- Hangs under a camera shelf, houses a sensor board and holds a video transmitter in front of the camera's grip.
- Datum: shelf underside is z 0; x right, y back (mm). The shelf's front edge is at y -4.
- Shelf threads, M2.5, at (-79, 0), (-79, 17) and (-27, 17). The same screws hold a flat cover below.
- Transmitter: 32 x 18 in plan, centred on (-50, -39), foot at z 16, 37 g, M2.5 threads at x -60 and -40. Its socket, 9 x 7, reaches 10 below the foot at (-48, -34.5) and is wired to the board.
- Board: 44 x 26 x 1, centred on (-53, -3), upper face at z -3, M2 screws at (-34, -12) and (-72, 6); parts on its back need clearance.
- Cables leave to the right at y 1 and to the back at x -50.
- The camera's grip comes forward to y -16 above z 5.
- Load: 3 g landings. 200 a year.

The board lies beneath the shelf's front edge, and the transmitter sits higher and wholly in front of it, so the bracket is a flat tray with a hollow nose that rises in front. One piece keeps the wires between them inside. The load is only about 1 N, so walls can be as thin as milling allows: 1.5 mm.

The tray is 58 x 39 x 8 mm, open below. It is 5 mm deep, and 6.5 mm over the board's back, except at two opposite corners that stay thick for the M2 threads. Solid metal also surrounds the three shelf screws.

The nose climbs to z 16 between y -47 and -28, clear of the grip, and its underside slopes up towards the front. A 10.6 x 9 mm opening in its top lets the socket down into the hollow.

Tray and nose are pocketed from below in 6061, then the top is cut, and the slopes from the side. Two 5 mm notches in the tray's rim let the cables out.

CAD program (CadQuery, mm):

```python
"""Video bracket. Screwed under the shelf. Its tray houses the sensor board, and its hollow nose rises to carry the video box.
The shelf's underside, z 0 in the brief, is at z -37 here; x and y are the same."""

import math
import cadquery as cq

SIDES = (1, -1)
CLEAR = {2: 2.2, 2.5: 2.7, 3: 3.2, 4: 4.3}
SHELF_Z = -34
SHELF_T = 3
VIDEO_BOX = (32, 18, 36)
VIDEO_AT = (-50, -39, -21)
VIDEO_SCREWS = 20
VIDEO_NECK, VIDEO_NECK_AT = (9, 7, 10), (2, 4.5)  # the box's bus socket reaches down into the bracket
BRACKET_XS, BRACKET_YS, BRACKET_H, BRACKET_WALL, BRACKET_NOSE = (-82, -24), (-19, 20), 8, 1.5, 14
BRACKET_SCREWS = [(-79, 0), (-79, 17), (-27, 17)]
BRACKET_TOP = SHELF_Z - SHELF_T
BRACKET_Z = BRACKET_TOP - BRACKET_H
SENSOR, SENSOR_AT, SENSOR_HOLES, SENSOR_LIFT = (44, 26, 1), (-53, -3), (38, 18), 3  # in the bracket under the shelf
SENSOR_SOCKETS = [(18.5, -4), (5, 9.5), (3, -9.5)]


def outline(plane, origin, points):
    """A closed wire through (u, v) corners; a third number rounds that corner."""
    corners, ends = [cq.Vector(*p[:2]) for p in points], []
    for k, (corner, point) in enumerate(zip(corners, points)):
        back, on = (corners[k - 1] - corner).normalized(), (corners[(k + 1) % len(corners)] - corner).normalized()
        cut = point[2] / math.tan(back.getAngle(on) / 2) if len(point) > 2 else 0
        ends.append((corner + back * cut, corner + on * cut, cut))
    wire = cq.Workplane(plane, origin=origin).moveTo(ends[-1][1].x, ends[-1][1].y)
    for start, end, cut in ends:
        wire = wire.lineTo(start.x, start.y)
        if cut:
            wire = wire.tangentArcPoint((end.x, end.y), relative=False)
    return wire.close()


def block(xs, ys, zs):
    size = [abs(b - a) for a, b in (xs, ys, zs)]
    return cq.Workplane("XY", origin=(min(xs), min(ys), min(zs))).box(*size, centered=False)


def rounded_block(at, width, depth, height, r):
    """A block standing on the point at, with its upright edges rounded."""
    return cq.Workplane("XY", origin=at).box(width, depth, height, centered=(True, True, False)).edges("|Z").fillet(r)


VIDEO_HOLES = [(VIDEO_AT[0] + s * VIDEO_SCREWS / 2, VIDEO_AT[1]) for s in SIDES]
SENSOR_SCREWS = [(SENSOR_AT[0] + s * SENSOR_HOLES[0] / 2, SENSOR_AT[1] - s * SENSOR_HOLES[1] / 2) for s in SIDES]
BUS_Y, SHUTTER_X = SENSOR_AT[1] - SENSOR_SOCKETS[0][1], SENSOR_AT[0] + SENSOR_SOCKETS[2][0]

(left, right), (front, back), (x, y, top), wall = BRACKET_XS, BRACKET_YS, VIDEO_AT, BRACKET_WALL
half, tip, heel = VIDEO_BOX[0] / 2, y - VIDEO_BOX[1] / 2 + 1, y + VIDEO_BOX[1] / 2 + 2
base = (0, 0, BRACKET_Z)

plan = [(left, back, 3), (left, front, 2), (x - half - 9, front, 3.3), (x - half, y + 3, 5), (x - half, tip, 2),
        (x + half, tip, 2), (x + half, front, 3.3), (right, front, 2), (right, back, 3)]
side = [(back, BRACKET_TOP), (front - 2, BRACKET_TOP, 5.5), (heel, top - 5, 5.5), (heel, top), (tip, top),
        (tip, top - BRACKET_NOSE, 2), (front - 3, BRACKET_Z), (back, BRACKET_Z)]
bracket = outline("XY", base, plan).extrude(top - BRACKET_Z)
bracket = bracket.intersect(outline("YZ", (left, 0, 0), side).extrude(right - left))

tray = [(left + 6, back - wall, 2.2), (left + 6, front + wall, 2.2), (x - 5, front + wall), (x - 5, y), (x + 9, y), (x + 9, front + wall),
        (right - wall, front + wall, 2.2), (right - wall, back - 6, 2.2), (right - 6, back - 6, 2), (right - 6, back - wall, 2.2)]
bracket = bracket.cut(outline("XY", base, tray).extrude(BRACKET_H - SENSOR_LIFT))

# clears the board's back, but for the two corners that are screwed down
u, v = SENSOR[0] / 2 + 0.5, SENSOR[1] / 2 + 0.5
corner = [(SENSOR_HOLES[0] / 2 - 2.5, -v, 2.2), (SENSOR_HOLES[0] / 2 - 2.5, 2.5 - SENSOR_HOLES[1] / 2, 2.5),
          (u, 2.5 - SENSOR_HOLES[1] / 2, 2.2), (u, v, 2.2)]
recess = corner + [(-a, -b, r) for a, b, r in corner]
bracket = bracket.cut(outline("XY", (*SENSOR_AT, BRACKET_Z), recess).extrude(BRACKET_H - wall))

bracket = bracket.cut(rounded_block((x, (tip + heel) / 2, BRACKET_Z), 2 * (half - wall), heel - tip - 2 * wall, top - BRACKET_Z - wall, 3.3))

for xs, ys in (((right - 3, right), (BUS_Y - 2.5, BUS_Y + 2.5)), ((SHUTTER_X - 2.5, SHUTTER_X + 2.5), (back - 3, back))):
    bracket = bracket.cut(block(xs, ys, (BRACKET_Z, BRACKET_TOP - SENSOR_LIFT)))  # cable notches

bracket = bracket.cut(rounded_block((x + VIDEO_NECK_AT[0], y + VIDEO_NECK_AT[1], top - wall), VIDEO_NECK[0] + 1.6, VIDEO_NECK[1] + 2, wall, 2.2))

bracket = bracket.cut(
    cq.Workplane("XY", origin=base).pushPoints(BRACKET_SCREWS + VIDEO_HOLES).circle(CLEAR[2.5] / 2).extrude(top - BRACKET_Z)
)
bracket = bracket.cut(
    cq.Workplane("XY", origin=(0, 0, BRACKET_TOP - SENSOR_LIFT)).pushPoints(SENSOR_SCREWS).circle(2 / 2).extrude(SENSOR_LIFT)
)

result = bracket
```
